This shaft brings a motor's torque into an oil-filled conveyor gearbox. The motor plugs into it and must come off without draining the oil.

Positions count from the front face of the front bearing, plus toward the motor.

- Bearings: a 6005 from 0 to 12 mm, and a 6007 from 31 to 45 mm that locates the shaft both ways.
- A lip seal for a 55 mm shaft sits from 54 to 62 mm.
- A pinion is pressed into the front end. Its ground 14.02 mm shank runs from -1 to 14 mm, its knurled 12.04 mm tip to 21 mm. This joint must hold oil.
- A plastic coupling plugs in from behind with 0.2 mm of play. Its 46 mm skirt rests at 61 mm. Its 34 mm plug, with six round-nosed lugs 5.6 mm wide and 41 mm across, reaches 49 mm, and its 28 mm steel sleeve 36 mm.
- The motor's spigot ends at 75 mm.
- Load: 7 Nm at 1,400 rpm, and 0.8 kN sideways from the pinion at -11 mm.
- Quantity: 5,000 a year.

The coupling plugs into the shaft, so the seal can run on the shaft itself and stay in place when the motor comes off. It is turned from C45 bar and ground. The 55 mm seal track is induction hardened against the lip's wear.

The rear bore is 28.8 mm wide, for the sleeve. Under the 6007 that leaves 2.9 mm of wall at the grinding relief, where 7 Nm gives less than 2 MPa in torsion. Six milled slots, 6 mm wide and 12.5 mm deep, take the lugs. They end 0.5 mm beyond the plug, so the skirt seats first.

A 42 mm shoulder and a circlip hold the 6007's inner ring. The 55 mm bell starts 1 mm behind the bearing and can't rub on its outer ring.

The front bore is 14 mm, 0.02 mm tight on the pinion's shank, which closes it against oil. The shank swells the journal by about 0.02 x 14 / 25 = 0.011 mm, so I grind that journal to 25.00 mm.

CAD program (FreeCAD, mm):

```python
"""Input shaft, along z toward the motor. The front face of the front bearing, the brief's 0, lies at z = 182."""

import FreeCAD as App
import Part
from FreeCAD import Vector

B6005_BORE, B6005_WIDTH = 25, 12
B6007_BORE, B6007_WIDTH = 35, 14
INPUT_SEAL_BORE = 55
RING_35_GROOVE, RING_35_SLOT = 33, 1.6  # DIN 471
K5 = 0.007
EDGE = 0.5
RELIEF = 2
RELIEF_DEPTH = 0.2
COVER_AT = 196
B6005_AT, B6007_AT = 182, 213
FLANGE_SEAT = 46
MOTOR_FLANGE_LENGTH = 18
MOTOR_AT = COVER_AT + FLANGE_SEAT + MOTOR_FLANGE_LENGTH
HUB_AT = MOTOR_AT - 17
MOUTH = 4
BELL_BORE = 48
PLUG_D = 34
PLUG_END = 12
LUGS = 6
LUGS_D = 41
SLOT = 6
FLOAT = 0.2
TAIL_D = 28
TAIL_END = 25
SOCKET_FLOOR = HUB_AT - PLUG_END - 0.5
SHANK_D, SHANK_LENGTH, KNURL_D, KNURL_LENGTH = 14, 15, 12, 7  # the first pinion's ground shank centres and seals, its knurled tip drives
CHAMFERS = {25: EDGE, 35: 1, 55: EDGE}  # by diameter


def relief(d, shoulder, side):
    """The groove at a shoulder, for a ground seat that lies on that side of it."""
    return d - 2 * RELIEF_DEPTH, shoulder - RELIEF * (side < 0), RELIEF


INPUT_END = B6005_AT - 1
SHANK_END = INPUT_END + SHANK_LENGTH
# the pinion's shank swells the inner journal to its fit
INPUT_STEPS = [  # (d, end)
    (B6005_BORE, B6005_AT + B6005_WIDTH),
    (30.6, B6007_AT - 5),
    (B6007_BORE + K5, B6007_AT + B6007_WIDTH),
    (42, B6007_AT + B6007_WIDTH + 1),
    (INPUT_SEAL_BORE, HUB_AT + MOUTH),
]
INPUT_GROOVES = [  # (d, from, width)
    relief(B6005_BORE, B6005_AT + B6005_WIDTH, -1),
    (RING_35_GROOVE, B6007_AT - RING_35_SLOT, RING_35_SLOT),
    relief(B6007_BORE, B6007_AT + B6007_WIDTH, -1),
]


def turned(points):
    """The solid of an (r, z) outline about z."""
    outline = [Vector(r, 0, z) for r, z in points]
    face = Part.Face(Part.makePolygon(outline + outline[:1]))
    return face.revolve(Vector(0, 0, 0), Vector(0, 0, 1), 360)


def tube(bore, outside, z0, z1):
    return turned([(bore / 2, z0), (outside / 2, z0), (outside / 2, z1), (bore / 2, z1)])


def shaft_contour(start, steps):
    """(r, z) along a stepped shaft; a step has its chamfer where it stands above its neighbour."""
    points, z = [], start
    sizes = [0, *(d for d, end in steps), 0]
    for before, (d, end), after in zip(sizes, steps, sizes[2:]):
        edge = CHAMFERS.get(round(d), 0)
        points += [(d / 2 - edge, z), (d / 2, z + edge)] if edge and before < d - 2 * edge else [(d / 2, z)]
        points += [(d / 2, end - edge), (d / 2 - edge, end)] if edge and after < d - 2 * edge else [(d / 2, end)]
        z = end
    return points


def make_shaft(start, steps, grooves):
    """A stepped shaft with its grooves."""
    shaft = turned([(0, start), *shaft_contour(start, steps), (0, steps[-1][1])])
    for d, z, width in grooves:
        shaft = shaft.cut(tube(d, d + 8, z, z + width))
    return shaft


def slot_face(across, width, z):
    """A round-ended slot along x, centred on the axis."""
    r = width / 2
    x = across / 2 - r
    edges = [
        Part.LineSegment(Vector(-x, -r, z), Vector(x, -r, z)).toShape(),
        Part.Arc(Vector(x, -r, z), Vector(x + r, 0, z), Vector(x, r, z)).toShape(),
        Part.LineSegment(Vector(x, r, z), Vector(-x, r, z)).toShape(),
        Part.Arc(Vector(-x, r, z), Vector(-x - r, 0, z), Vector(-x, -r, z)).toShape(),
    ]
    return Part.Face(Part.Wire(edges))


SOCKET_R, TAIL_R, TAIL_FLOOR, PIN_HOLE = PLUG_D / 2 + FLOAT, TAIL_D / 2 + 2 * FLOAT, HUB_AT - TAIL_END - 1, KNURL_D - 1
BELL_BORES = [(BELL_BORE / 2 + EDGE, HUB_AT + MOUTH), (BELL_BORE / 2, HUB_AT + MOUTH - EDGE), (BELL_BORE / 2, HUB_AT), (SOCKET_R, HUB_AT), (SOCKET_R, SOCKET_FLOOR),
              (TAIL_R, SOCKET_FLOOR), (TAIL_R, TAIL_FLOOR), (PIN_HOLE / 2, TAIL_FLOOR)]
PINION_BORES = [(PIN_HOLE / 2, SHANK_END + KNURL_LENGTH + 1), (KNURL_D / 2, SHANK_END + KNURL_LENGTH + 1), (KNURL_D / 2, SHANK_END + 1), (SHANK_D / 2, SHANK_END + 1),
                (SHANK_D / 2, INPUT_END)]

part = make_shaft(INPUT_END, INPUT_STEPS, INPUT_GROOVES)
part = part.cut(turned([(0, HUB_AT + MOUTH), *BELL_BORES, *PINION_BORES, (0, INPUT_END)]))

# The coupling's socket: each slot takes two opposite lugs
slot = slot_face(LUGS_D + 2 * FLOAT, SLOT, SOCKET_FLOOR).extrude(Vector(0, 0, HUB_AT - SOCKET_FLOOR))
for i in range(LUGS // 2):
    part = part.cut(slot.rotated(Vector(0, 0, 0), Vector(0, 0, 1), i * 360 / LUGS))

result = part.removeSplitter()
Part.show(result)
```
